Design the catch that keeps a drone's outer wing on. A round pin of 7.94 mm slides in along the span. It has a groove 3.7 wide with a neck of 5.4. Your part moves up and down across it in a housing slot 16.6 wide and 2.5 thick.

From the pin's axis, z up:
- A spring, 6 outside and 4.8 inside, pushes down from above. Its lower end is at z 7 when latched, and it gives 5 N.
- A fixed 2 mm dowel crosses the slot at z -10 and must stop the travel at both ends, 2 mm apart.
- A thumb button hangs below. Its pocket is 7.2 x 2.1, 3.6 deep, with its mouth at z -18.6.
- A photo sensor 6.5 to one side, mouth at z 6.2, watches the upper edge. It must notice a part that sits 0.6 too high.

Pull on the pin is about 25 N. Outdoor use; 300 a year.

Everything this part does lies in one plane, so it is a flat plate: 1.9 mm stainless 304, laser-cut and tumbled. It runs in the 2.5 slot with 0.3 a side and doesn't rust against the pin.

The eye is a slot 8.4 wide and 9.6 high. Latched, its top lies at z 2.75, just over the neck's 2.7, and reaches 1.2 mm behind the pin's flanks. Pressed up 2 mm, it clears the full pin by about 0.8 above and below.

A second slot, 4.1 x 2.6, rides on the dowel and ends the travel both ways, also when no pin is in. The 16 mm body guides the part and ends at z 7, where its corner serves as the sensor's flag. A peg 3.8 wide stands 5 mm up inside the spring. Below, a tongue 7 wide reaches 3.5 into the button.

The model, in CadQuery:

```python
"""Latch slider. Drawn flat from the pin's axis: y here is the brief's z, and z is the plate's thickness. The top of its eye lies in the pin's groove."""

import cadquery as cq

PLAY = 0.3  # play a side where pieces slide in use
LATCH_NECK = 5.4
LATCH_TRAVEL, LATCH_EYE, LATCH_RELIEF, LATCH_DOWEL_Z = 2, 8.4, 1.2, -10
SLIDER_T, SLIDER_W, SLIDER_TOP, SLIDER_FOOT, SLIDER_TONGUE = 1.9, 16, 7, -13.8, 7  # top, and the housing's foot, are heights from the pin's axis
BUTTON_Z = -18.6


def panel_of(x, y, r):
    """A rectangle between these limits, with corners of radius r, as thick as the slider."""
    return (
        cq.Workplane("XY")
        .box(x[1] - x[0], y[1] - y[0], SLIDER_T, centered=(True, True, False))
        .edges("|Z")
        .fillet(r)
        .translate((sum(x) / 2, sum(y) / 2, 0))
    )


slider = (
    panel_of((-SLIDER_W / 2, SLIDER_W / 2), (SLIDER_FOOT + 0.5, SLIDER_TOP), 1)
    .union(panel_of((-1.9, 1.9), (0, SLIDER_TOP + 5), 0.8))
    .union(panel_of((-SLIDER_TONGUE / 2, SLIDER_TONGUE / 2), (BUTTON_Z - 3.5, 0), 0.5))
)

# pressed right in, the eye clears the pin above and below
eye = (
    cq.Workplane("XY")
    .pushPoints([(0, (LATCH_NECK - LATCH_EYE - LATCH_RELIEF) / 2 + 0.05)])
    .slot2D(LATCH_EYE + LATCH_RELIEF, LATCH_EYE, 90)
    .extrude(SLIDER_T)
)
dowel_slot = (
    cq.Workplane("XY")
    .pushPoints([(0, LATCH_DOWEL_Z - LATCH_TRAVEL / 2)])
    .slot2D(2 + LATCH_TRAVEL + 0.1, 2 + 2 * PLAY, 90)
    .extrude(SLIDER_T)
)

result = slider.cut(eye).cut(dowel_slot)
```
